- Holds one downward-looking edge sensor ahead of a solar panel cleaning robot's cross beam.
- Datum: the top front edge of the beam. The beam's top is 20 mm deep, with a slot along its middle, 10 mm behind the datum, for M5 slot nuts.
- The sensor is 30 × 30 mm and 40 high. Its top face lies 34 mm below the datum and its centre 24 mm ahead.
- Four M3 threads open in the sensor's top, on a 22 mm square.
- Nothing may stand below the sensor's top within its view.
- Load: the 40 g sensor, with shaking from travel.
- Outdoors, in sun and wash water.
- 600 a year.

The sensor hangs lower than the beam and ahead of it, so a strip folded to a Z joins the two. It is laser-cut from 3 mm 5052, bent twice and powder coated.

The upper flange covers the beam's 20 mm top and takes one M5 screw into the slot. The upright stands 3 mm clear of the beam, so the 3 mm inside radius begins at the beam's edge and the flange lies flat.

The lower bend's outside radius is 6 mm and ends 9 mm ahead of the beam, exactly where the sensor's rear edge begins. The rear M3 holes have their edges only 2.3 mm from that bend. They are drilled after folding, which would otherwise pull them oval.

The strip is 32 mm wide, 1 mm more than the sensor each side. With a single fixing screw, friction alone keeps the bracket square, so it is aligned by hand before tightening.

CAD program (build123d, mm):

```python
"""Front sensor bracket: x along the beam from the bracket's middle, y forward from the beam's front, z up from the sensor's top, which is 34 mm below the brief's datum."""

from functools import cache
from build123d import *

PROFILE_W = 20
PROFILE_H = 40
FRAME_Z = 126
CROSS_Y = 622
CROSS_FRONT = CROSS_Y + PROFILE_W
SENSOR = 30
SENSOR_PITCH = 22
BRACKET_T = 3
FRONT_SENSOR = (329, 666, 112)
CLEAR = {3: 3.4, 4: 4.5, 5: 5.5, 6: 6.6, 8: 8.4, 10: 10.5}
SIDES = (-1, 1)


def grid(x, y):
    return [(i * x, j * y) for i in SIDES for j in SIDES]


def folded(points, t, radius=None):
    """The section of a bent sheet: one face runs through the points, and the metal lies to their left."""
    points, radius = [Vector(p) for p in points], radius or t
    ways = [(b - a).normalized() for a, b in zip(points, points[1:])]
    lefts = [Vector(-w.Y, w.X) for w in ways]
    other = [p + (a + b) * (t / (1 + a.dot(b))) for p, a, b in zip(points, lefts[:1] + lefts, lefts + lefts[-1:])]
    face = Face(Wire.make_polygon(points + other[::-1]))
    for near, far, a, b in zip(points[1:], other[1:], ways, ways[1:]):
        inside, outside = (far, near) if a.cross(b).Z > 0 else (near, far)
        for corner, r in ((inside, radius), (outside, radius + t)):
            face = face.fillet_2d(r, [face.vertices().sort_by_distance(corner)[0]])
    return face if face.normal_at().Z > 0 else -face


def sheet_corners(part, t):
    """The edges that run through a sheet t thick at the corners of its outline."""
    return part.edges().filter_by(GeomType.LINE).filter_by(lambda edge: abs(edge.length - t) < 1e-4)


def sensor_holes(x, y):
    return [(x + i, y + j) for i, j in grid(SENSOR_PITCH / 2, SENSOR_PITCH / 2)]


@cache
def make_front_sensor_bracket():
    reach, rise = FRONT_SENSOR[1] - CROSS_FRONT, FRAME_Z + PROFILE_H / 2 - FRONT_SENSOR[2]
    with BuildPart() as bracket:
        line = [(-PROFILE_W, rise), (BRACKET_T, rise), (BRACKET_T, 0), (reach + SENSOR / 2 + 1, 0)]
        extrude(Plane.YZ * folded(line, BRACKET_T), SENSOR / 2 + 1, both=True)
        fillet(sheet_corners(bracket, BRACKET_T), 3)
        with Locations(*sensor_holes(0, reach)):
            Hole(CLEAR[3] / 2)
        with Locations((0, -PROFILE_W / 2, rise)):
            Hole(CLEAR[5] / 2)
    return bracket.part


result = make_front_sensor_bracket()
```
